At each upper corner of a driverless shuttle a camera housing stands out from the side. It has a bowl below, a lit plastic ring in the middle and this cover on top.

Origin: 4 mm outside the body's surface, at the ring's mid-height. The housing points outward, turned 22° from square toward the nearer end of the vehicle.

1. Ring: 12 mm thick and 17 mm wide. It is about 147 mm to each side of the axis at the body, and narrows to a rounded nose 233 mm out. The cover is bonded to its top.
2. The ring's lit edge should stay visible all round.
3. The body's surface leans inward above the ring, by about 50 mm in 108 mm of height. It is painted and must not be rubbed.
4. Nothing is mounted inside the cover. It carries its own weight at 3 g, and keeps out rain.
5. Sun and washing all year.
6. This hand: 300 a year.

Sun decides the plastic: ASA weathers better than ABS, and it takes paint. The cover is injection-moulded, and its wall is about 3 mm throughout. A formed sheet would thin badly in the narrow fin on top, which ends only 10 mm wide.

The base follows the ring but stays 1 mm inside its edge, so the light shows all round. The 3 mm wall stands on the 17 mm ring, which leaves room for adhesive.

From there a shallow dome rises 38 mm and sheds water. The fin stands on it, to 102 mm above the ring. Its inside lies about 3 mm from the outside, measured square to the slope. An inside set back 3.9 mm level would leave too thin a wall along the sloping outer edge: about 1.6 mm at 78 mm above the ring, and only about 1 mm near the tip. Every section is smaller than the one below, and the fin's steepest face still leans about 4.5°, so the part leaves the mould upward without slides.

The side toward the body is cut to the body's own curve with a gap of 1 mm. The cover thus touches only the ring, and does not rub the paint. But the back of the dome falls toward the gap, so if it stayed open, rain that runs down the body would get in, and the cover would miss need 4. A 4 mm drain in the bowl would only let this water out again. Once the housing is mounted, the gap is therefore covered along its whole length with a 5 mm bead of elastic sealant, which grips 2 mm on each side of it, moves with both sides and does not rub. The sealant is a neutral-curing MS polymer, which sticks to paint and ASA and stands sun and washing. To take the housing off, the bead is cut, and a new one is laid afterwards.

The model, in CadQuery:

```python
"""Pod cap B, drawn where it sits on the vehicle's body, here called the capsule.

The brief's origin is at (-1117, 775, 1780). z is up, and the housing points along +y, turned 22 degrees toward -x.
"""

import math
import cadquery as cq

NOSE_X, NOSE_Z, NOSE_R = 1898, 540, 2070  # foremost point of the capsule, its height, and the radius of the end's profile
HALF_W, WAIST_Z, SIDE_R = 897, 1140, 4450  # the same for the side
ROOF_Z, SILL_Z, SILL_TUCK = 2178, 173, 25
POD_AT, POD_Z, POD_TURN = (1117, 775), 1780, 22
POD_REACH, POD_ROOT, POD_RING, POD_WALL = 232, 150, 12, 3
POD_DOME = [(0, 1), (7, 0.98), (17, 0.85), (28, 0.62), (35, 0.36), (38, 0.14)]  # height and size of the cap's sections
POD_FIN = [(20, -6, 196, 43), (58, -3, 152, 37), (84, 0, 106, 26), (100, 3, 64, 16), (108, 8, 32, 5)]  # z, near and far end, half width


def steps(first, last, count):
    return [first + (last - first) * k / (count - 1) for k in range(count)]


def sin(degrees):
    return math.sin(math.radians(degrees))


def cos(degrees):
    return math.cos(math.radians(degrees))


def tan(degrees):
    return math.tan(math.radians(degrees))


def level(x, y, z):
    """Under 1 inside the capsule, 1 on its skin."""
    length = max(NOSE_X - (z - NOSE_Z) ** 2 / (2 * NOSE_R), 100)
    width = max(HALF_W - (z - WAIST_Z) ** 2 / (2 * SIDE_R) - SILL_TUCK * math.exp(min((SILL_Z - z) / 90, 2)), 100)
    return ((x / length) ** 4 + (z / ROOF_Z) ** 22) ** 1.42 + (y / width) ** 2


def normal(p):
    x, y, z = p.toTuple()
    return cq.Vector(
        level(x + 0.1, y, z) - level(x - 0.1, y, z),
        level(x, y + 0.1, z) - level(x, y - 0.1, z),
        level(x, y, z + 0.1) - level(x, y, z - 0.1),
    ).normalized()


def on_skin(start, way, depth=0):
    """Where a line from inside comes within depth of the skin."""
    start, way = cq.Vector(*start), cq.Vector(*way).normalized()
    near, far = 0, 2400
    for _ in range(24):
        t = (near + far) / 2
        near, far = (t, far) if level(*(start + way * t).toTuple()) < 1 else (near, t)
    point = start + way * t
    return point - way * (depth / normal(point).dot(way))


def side_layer(outer):
    """A loft through sections of the skin at a depth, solid to the middle."""
    left, right = cq.Vector(-900, 0, 1000), cq.Vector(900, 0, 1000)
    sections = []
    for a in steps(-53, 61, 39):
        top = [on_skin((900 * t, 0, 1000), (1.15 * t, cos(a), sin(a)), outer) for t in steps(-1, 1, 35)]
        sections.append(
            cq.Wire.assembleEdges(
                [
                    cq.Edge.makeSpline(top, parameters=[float(k) for k in range(len(top))]),
                    cq.Edge.makeLine(top[-1], right),
                    cq.Edge.makeLine(left, right),
                    cq.Edge.makeLine(left, top[0]),
                ]
            )
        )
    return cq.Solid.makeLoft(sections)


POD = cq.Plane(origin=(*POD_AT, POD_Z), xDir=(cos(POD_TURN), -sin(POD_TURN), 0), normal=(0, 0, 1))  # y points away from the skin


def pod_plan(z, size=1.0, about=0, inset=0):
    root, nose, tip = POD_ROOT + 22 - inset, 0.7 * POD_ROOT - inset, POD_REACH - inset
    lean = math.degrees(math.atan2(root - nose, tip + 150))
    run = nose * 1.12 / tan(45 + lean / 2)  # from the corner to the ends of its arc

    def at(x, y):
        return (x * size, about + (y - about) * size)

    side = (nose + run * sin(lean), tip - run * cos(lean))
    return (
        cq.Workplane(POD)
        .workplane(offset=z)
        .moveTo(*at(root, -150))
        .lineTo(*at(*side))
        .tangentArcPoint(at(nose - run, tip), relative=False)
        .lineTo(*at(run - nose, tip))
        .tangentArcPoint(at(-side[0], side[1]), relative=False)
        .lineTo(*at(-root, -150))
        .close()
        .val()
    )


def inward(rows, reach, depth):
    """For sections (height, size): how far in and how far down an even wall's inside lies."""
    slopes = [cq.Vector(b[0] - a[0], (a[1] - b[1]) * reach, 0).normalized() for a, b in zip([rows[0], *rows], [*rows[1:], rows[-1]])]
    return [(depth / slopes[0].x, 0), *((depth * n.x, depth * n.y) for n in slopes[1:-1]), (0, depth)]


def pod_shell(rows, about, depth):
    return cq.Solid.makeLoft(
        [
            pod_plan(POD_RING / 2 + z - down, size, about, inset / size)
            for (z, size), (inset, down) in zip(rows, inward(rows, 130, depth))
        ]
    )


def fin_section(z, near, far, half):
    return cq.Workplane(POD).workplane(offset=z).moveTo(0, (near + far) / 2).ellipse(half, (far - near) / 2).val()


def fin_rows(depth):
    """The fin's sections. An even wall's inside lies one depth lower, and each edge is set in by what its slope still lacks."""
    rows = []
    for before, (z, near, far, half), after in zip([POD_FIN[0], *POD_FIN], POD_FIN, [*POD_FIN[1:], POD_FIN[-1]]):
        slopes = [abs(b - a) / (after[0] - before[0]) for a, b in zip(before[1:], after[1:])]
        insets = [depth * (math.hypot(1, s) - s) for s in slopes]
        rows.append((z - depth, near + insets[0], far - insets[1], half - insets[2]))
    return rows


def pod_cap_form(depth):
    """The cap's outside, or its inside at a depth."""
    fin = cq.Solid.makeLoft([fin_section(*row) for row in fin_rows(depth)])
    return cq.Workplane(obj=pod_shell(POD_DOME, 85, depth)).union(fin)


def make_pod_cap_a():
    return (
        pod_cap_form(0)
        .cut(pod_cap_form(POD_WALL))
        .cut(side_layer(-1))  # a 5 mm bead of sealant covers this gap once the housing is mounted
    )


result = make_pod_cap_a().mirror("YZ")
```
